This plate is the foundation of a small linear slide. It carries the guide rail and joins an upright plate at each end. Origin: underside, motor end, centreline; x runs along the rail, z up.

- Rail: 9 mm wide, seat at z = 5.2, one flank located at y = −4.5. Eight M3 screws, from x = 8 at 20 mm pitch, reach 3 mm below the seat.
- Runner: 20 mm wide, underside at z = 7.2, passes over the whole length.
- Upright plates: inner faces at x = 0 and 161, bottom edges at z = 0.3. Each brings two M3 screws at y = ±9.25, z = 3.25, standing out 6 mm, and fits over two 2 mm dowels, 6 mm long, at y = ±4.5, z = 2.6, which stand 2 mm out of the base.
- Host table: M3 screws from below at x = 15 and 146, y = ±10.
- Load: 170 N outward at z = 22 on the motor end's plate, with 100 N downward at x = −41.
- Width up to 28 mm. Dry indoor use. 1,200 a year.

The hard load is the plate being levered off: (170 × 21.7 + 100 × 41) / 2.95 = 2.64 kN on two M3 screws. I cut their threads 7 mm deep, so the full 6 mm of screw engages.

Milled 6061-T6, anodised, suits 1,200 a year and keeps the groove, its holes and both ends in one holding. The end holes follow in a jig that sits on the rail's seat, because that seat is what the plates must agree with.

The plate is 6.5 mm thick. That makes the groove 1.3 mm deep and leaves 0.7 mm under the runner. The groove is 9.3 mm wide: the rail is pushed against the flank at y = −4.5, and the spare 0.3 mm lies on the far side.

Each dowel hole keeps 1.6 mm of metal above and below. The table's threads go right through, so those screws may enter 6.5 mm and no more. A width of 26 mm leaves 1.5 mm outside them.

The model, in CadQuery:

```python
"""Base."""

import cadquery as cq

AXIS_Z = 22  # the slide's drive screw, above the underside
LEAD_IN = 0.3
REAM_SHORT = 0.6
PRESS = 0.01
M2, M2_5, M3 = 2, 2.5, 3
PITCH = {M2: 0.4, M2_5: 0.45, M3: 0.5}
DATUM_GAP = 0.3  # the rail is pushed against the groove's flank at y = -4.5; this is free on the far side
RAIL_L = 155
RAIL_W = 9
RAIL_X, RAIL_PITCH, RAIL_HOLES = 0.5, 20, 8
RAIL_SCREWS = [RAIL_X + RAIL_L / 2 + (k - (RAIL_HOLES - 1) / 2) * RAIL_PITCH for k in range(RAIL_HOLES)]
RUNNER_H = 10
SADDLE = 6.8  # from the drive screw down to the runner's top
BASE_L, BASE_W, BASE_T = 161, 26, 6.5
RAIL_Z, RAIL_GROOVE_W = AXIS_Z - SADDLE - RUNNER_H, RAIL_W + DATUM_GAP
MOUNT_HOLES = [(x, y) for x in (15, BASE_L - 15) for y in (-10, 10)]  # M3 from below
FOOT_Z = BASE_T / 2
FOOT_SCREWS_Y = (-9.25, 9.25)
FOOT_THREAD = 7
DOWEL_D = 2
DOWEL_Z = RAIL_Z / 2
DOWELS_Y = (-4.5, 4.5)
DOWEL_IN_BASE = 4


def drill_depth(d, thread):
    """Depth of the tap drill's full diameter under a blind thread."""
    return thread + 1.6 * PITCH[d]


def ream_drill(d):
    return round(d - 0.2, 1)


def tapped(wp, points, d, thread):
    """Blind threads from the workplane downward, and the core holes under them."""
    return (
        wp.pushPoints(points)
        .hole(d, thread)
        .pushPoints(points)
        .hole(d - PITCH[d], drill_depth(d, thread))
    )


def reamed(wp, points, d, depth):
    """Blind dowel holes from the workplane downward, and the drilled holes under them."""
    return (
        wp.pushPoints(points)
        .cskHole(d, d + 2 * LEAD_IN, 90, depth)
        .pushPoints(points)
        .hole(ream_drill(d), depth + REAM_SHORT)
    )


groove = cq.Workplane(origin=(0, DATUM_GAP / 2, RAIL_Z)).box(
    BASE_L, RAIL_GROOVE_W, BASE_T, centered=(False, True, False)
)

base = (
    cq.Workplane("XY")
    .box(BASE_L, BASE_W, BASE_T, centered=(False, True, False))
    .cut(groove)
    .edges("|X")
    .edges(">Z")
    .chamfer(LEAD_IN)
    .pushPoints([(x, 0) for x in RAIL_SCREWS] + MOUNT_HOLES)
    .circle(M3 / 2)
    .cutThruAll()
)

for end in ("<X", ">X"):
    base = tapped(
        base.faces(end).workplane(origin=(0, 0, FOOT_Z)),
        [(y, 0) for y in FOOT_SCREWS_Y],
        M3,
        FOOT_THREAD,
    )
    base = reamed(
        base.faces(end).workplane(origin=(0, 0, DOWEL_Z)),
        [(y, 0) for y in DOWELS_Y],
        DOWEL_D - PRESS,
        DOWEL_IN_BASE,
    )

result = base
```
